Two upright tracks, one each side, guide the rising fork frame of a pallet truck. You have the track.

Measure x outward from the truck's centre, y backward from the chassis's rear wall, z from the floor. Two rollers of 47 mm diameter run on axes at y 30, at z 160 and 395 with the forks down. They rise by 120 mm. They reach from x 275 to 302.45, where a side pad takes sideways load. The fork frame's own face is at x 275 and must pass freely.

The track stands against the rear wall, y = 0, and a foot plate holds it along its outer face. Each roller presses fore or aft with about 5 kN at full load. Expect dust and no regular greasing. We need 600 a year.

The rollers sweep from z 136.5 to 538.5. A length of 450 mm, standing from z 110 to 560, covers that with more than 20 mm over at both ends.

A U-section is the natural form. Rolled channel of 60 x 30 mm has flanges of only 6 mm, too thin to mill clean, so I saw it from S355 flat bar of that size and rough out the track. Welding the foot on bends it. The track is therefore finish-milled after welding, and masked when the rest is powder-coated.

The milled width is 47.2 mm, 0.2 mm more than the roller. That leaves flanges of 6.4 mm, which take the 5 kN in bending; this is why I want S355. The floor is 6.35 mm thick. With the channel's back at x 309, the side pad has 0.2 mm of play. The flanges end at x 279, 4 mm clear of the fork frame.

The part in build123d (millimetres):

```python
"""Guide channel. Milled track for two of the fork frame's rollers

The origin here is the point x 309, y 30, z 110 on the truck: the middle of the track's back, at its lower end.
Here x lies fore and aft, y points to the truck's centre, and z is up.
"""

from build123d import *

T6 = 6.35
ROLLER_D = 47
GUIDE_L = 450
GUIDE_W = 60
GUIDE_D = 30
GUIDE_TRACK = ROLLER_D + 0.2


def outline(points, radius=0, mode=Mode.ADD):
    """A polygon, with rounded corners if a radius is given."""
    turn = sum(a[0] * b[1] - b[0] * a[1] for a, b in zip(points, [*points[1:], points[0]]))
    face = Face(Wire.make_polygon(points if turn > 0 else points[::-1]))
    return add(face.fillet_2d(radius, face.vertices()) if radius else face, mode=mode)


def block(xs, ys, zs, radius=0, mode=Mode.ADD):
    """A block between limits, its upright edges rounded."""
    with BuildSketch(Plane.XY.offset(zs[0])) as plan:
        outline([(xs[0], ys[0]), (xs[1], ys[0]), (xs[1], ys[1]), (xs[0], ys[1])], radius)
    extrude(plan.sketch, zs[1] - zs[0], mode=mode)


with BuildPart() as channel:
    block((-GUIDE_W / 2, GUIDE_W / 2), (0, GUIDE_D), (0, GUIDE_L))
    block((-GUIDE_TRACK / 2, GUIDE_TRACK / 2), (T6, GUIDE_D), (0, GUIDE_L), mode=Mode.SUBTRACT)

result = channel.part
```
